- Job: join two M8 threaded rods end to end in a cable tray hanger and carry the pull between them.
- Datum: the part's axis and mid-length. The rods enter along the axis from opposite ends and meet at mid-length, give or take 5 mm.
- Rods: M8 x 1.25, right hand, 6g, class 4.8, with about 1 mm of each tip lost to deburring. The finished thread must accept a 6H gauge.
- Turned by a 13 mm spanner: 12.73 to 13.00 mm across flats.
- An M8 jam nut may bear square on either end; its bearing face is at least 11.6 mm across.
- Load: 11.3 kN axial without lasting stretch; the rod must break first, at 15.4 kN.
- A spanner must be able to undo the joint while both rods stay fixed.
- Mass: at most 30 g.
- Surroundings: heated, dry rooms.
- Quantity: 500,000 a year, at no more than 0.10 euros each.

Undoing the joint between fixed rods takes one thread right through, without a stop. Length must then cover the 5 mm setting error. At 33 mm, the worse rod keeps 16.5 − 5 − 1 − 0.9 = 9.6 mm of full thread, more than one diameter; the 0.9 mm is the countersink.

The hexagon is 12.85 mm across flats, which leaves room for zinc and die scatter. Around the 8 mm thread it leaves 92 mm² of wall, so 15.4 kN gives 167 MPa. Soft C10C steel should carry that without heat treatment.

At this volume and price it is cold formed from wire, pierced, tapped through and zinc plated. The long edges get a 1 mm radius to spare the die.

Both ends are alike. A 10 mm, 120 degree countersink guides the rod in and costs little thread. A 30 degree outer chamfer leads the spanner on and leaves a 12.35 mm face for the jam nut.

The model, in CadQuery:

```python
"""Coupling nut. Axis along z, origin in the middle."""

from math import cos, radians, tan
import cadquery as cq

THREAD_D = 8  # ISO 261 M8, class 6H after plating, right hand: takes a threaded rod from each end
SPANNER = 13  # ISO 272: the plated flats measure 12.73 to 13.00
ACROSS_FLATS = SPANNER - 0.15  # room for the die's scatter and the zinc
LENGTH = 33
EDGE_R = 1  # the six long edges
FACE_D = ACROSS_FLATS - 0.5
CHAMFER_ANGLE = 30  # to the end face
BLEND_R = 0.4  # between chamfers and flats
SINK_D = 10
SINK_ANGLE = 120  # included

# Hexagon body
nut = (
    cq.Workplane("XY", origin=(0, 0, -LENGTH / 2))
    .polygon(6, ACROSS_FLATS / cos(radians(30)))
    .extrude(LENGTH)
    .edges("|Z")
    .fillet(EDGE_R)
)

# Conical chamfers take off the corners at both ends
run = ACROSS_FLATS / 4  # reaches past the corners
drop = run * tan(radians(CHAMFER_ANGLE))
chamfers = (
    cq.Workplane("XZ")
    .moveTo(FACE_D / 2, LENGTH / 2)
    .line(run, -drop)
    .line(0, drop)
    .close()
    .moveTo(FACE_D / 2, -LENGTH / 2)
    .line(run, drop)
    .line(0, -drop)
    .close()
    .revolve(360, (0, 0, 0), (0, 1, 0))
)
nut = nut.cut(chamfers)
nut = nut.edges("not(%LINE or %CIRCLE)").fillet(BLEND_R)

# The thread runs right through, and the far mouth is countersunk like the near one
nut = nut.faces(">Z").workplane().cskHole(THREAD_D, SINK_D, SINK_ANGLE)
nut = nut.faces("<Z").workplane().cskHole(THREAD_D, SINK_D, SINK_ANGLE)

result = nut
```
